A tracked carrier steers with wet multi-disc brakes, and this is the plate that stands still between two turning lined discs; each drum holds eight plates and nine discs, which makes 3,200 plates a year. About the drum's axis, the drum's bore is 108 mm with six round slots of 11.7 mm on a 104 mm circle, the lined discs are 106 mm across and 1.8 mm thick, and the toothed hub that drives them is 72 mm across. Discs and plates share 27.4 mm of length, at least 1.2 mm of it as running play, and each plate holds back up to 21 N m in gear oil.

Nine discs take 16.2 mm of the length. With 1.2 mm of play, eight plates may be 1.25 mm thick at most, so I use 1.21 mm C45 sheet, which leaves 1.5 mm of play.

The ring is 106 mm outside, to match the linings, and 76 mm inside, which clears the turning hub by 2 mm all round. Six round ears, 11 mm across on the 104 mm circle, stand in the drum's slots with 0.7 mm of play, so the plate can slide and part from the linings when released. The torque comes to 21 N m / 52 mm / 6, about 67 N per ear, so small ears are enough.

Laser cutting gives the outline without a blanking die. Tumbling then removes burrs, which would otherwise score the linings and catch in the slots.

The model, in FreeCAD:

```python
"""Brake plate."""

from math import cos, radians, sin

import FreeCAD as App
import Part
from FreeCAD import Vector


def polar(radius, angle, centre=(0, 0)):
    return centre[0] + radius * cos(radians(angle)), centre[1] + radius * sin(radians(angle))


def circle_of(diameter, count, first=0, centre=(0, 0)):
    return [polar(diameter / 2, first + 360 / count * k, centre) for k in range(count)]


PLAIN_DISC = 1.21
DISC_D = (76, 106)
EARS = 6
EAR_PCD = 104
EAR_D = 11
EAR_PLACES = circle_of(EAR_PCD, EARS)

disc = Part.makeCylinder(DISC_D[1] / 2, PLAIN_DISC)

# each ear's seam faces the centre, so its outer face stays whole
ears = []
for k, (x, y) in enumerate(EAR_PLACES):
    ear = Part.makeCylinder(EAR_D / 2, PLAIN_DISC, Vector(x, y, 0))
    ear.rotate(Vector(x, y, 0), Vector(0, 0, 1), 180 + 360 / EARS * k)
    ears.append(ear)

plate = disc.multiFuse(ears).removeSplitter()
plate = plate.cut(Part.makeCylinder(DISC_D[0] / 2, PLAIN_DISC + 2, Vector(0, 0, -1)))

result = plate
Part.show(result)
```
